Guests' clothes and ankles pass close to the wheels of this indoor robot, so each wheel's nut and screws need a smooth cover that turns with it and takes knocks from door frames; 20 are needed a year. From the wheel disc's outer face, five screw heads 10 mm across and 6 high stand on a 50 mm circle, an M12 locknut (18 across flats) ends at 38 mm, and the shaft ends at 41 mm with an M5 thread 12 deep in its centre. The disc is flat out to a radius of 83 mm, and the cover may stand out 75 mm at most.

One central screw into the shaft is enough, and it leaves the wheel's own screws alone. The cap is a cup 68 mm across with 2.5 mm walls. Its 63 mm inside clears the screw heads by 1.5 mm all round.

A 16 mm post, 17 long, stands inside and rests on the shaft's end. That sets the rim 0.5 mm off the disc, so it doesn't scrape paint. The screw's head lies sunk in the post over 4 mm of nylon; an M5 x 12 then has 8 mm of thread in the shaft. It is set with medium threadlocker, because nylon creeps under the head and knocks on a turning cap could then undo the screw.

The outer edge has a 4 mm radius, so it slides off cloth and door frames. The corner inside it is square, which thins the wall there to 1.9 mm; a 1.5 mm radius inside would keep the full 2.5 mm. The cap stands out 58 mm.

At twenty a year a mould can't pay. The cap is printed in black PA12 powder, which makes cup and post in one piece and is tough enough for knocks.

The model, in CadQuery:

```python
"""Hub cap. z = 0 is its outer face, and z points inward, toward the wheel disc.

WHEEL_X (the wheel's middle), HUBCAP_X and SHAFT_END are distances from the robot's middle; the disc's outer face lies at WHEEL_X + RIM_T.
"""

import cadquery as cq

CLEAR = {3: 3.4, 4: 4.5, 5: 5.5, 6: 6.6, 8: 9}  # ISO 273 clearance holes
WHEEL_X = 246
RIM_T = 2
HUBCAP_D, HUBCAP_X, HUBCAP_WALL = 68, 306, 2.5
SHAFT_END = 289

deep = HUBCAP_X - WHEEL_X - RIM_T - 0.5
cap = (
    cq.Workplane("XY")
    .circle(HUBCAP_D / 2)
    .extrude(deep)
    .faces("<Z")
    .edges()
    .fillet(4)
    .faces(">Z")
    .workplane()
    .hole(HUBCAP_D - 2 * HUBCAP_WALL, deep - HUBCAP_WALL)
    .union(cq.Workplane("XY").circle(8).extrude(HUBCAP_X - SHAFT_END))
    .faces("<Z")
    .workplane(origin=(0, 0, 0))
    .cboreHole(CLEAR[5], 10, HUBCAP_X - SHAFT_END - 4)
)

result = cap
```
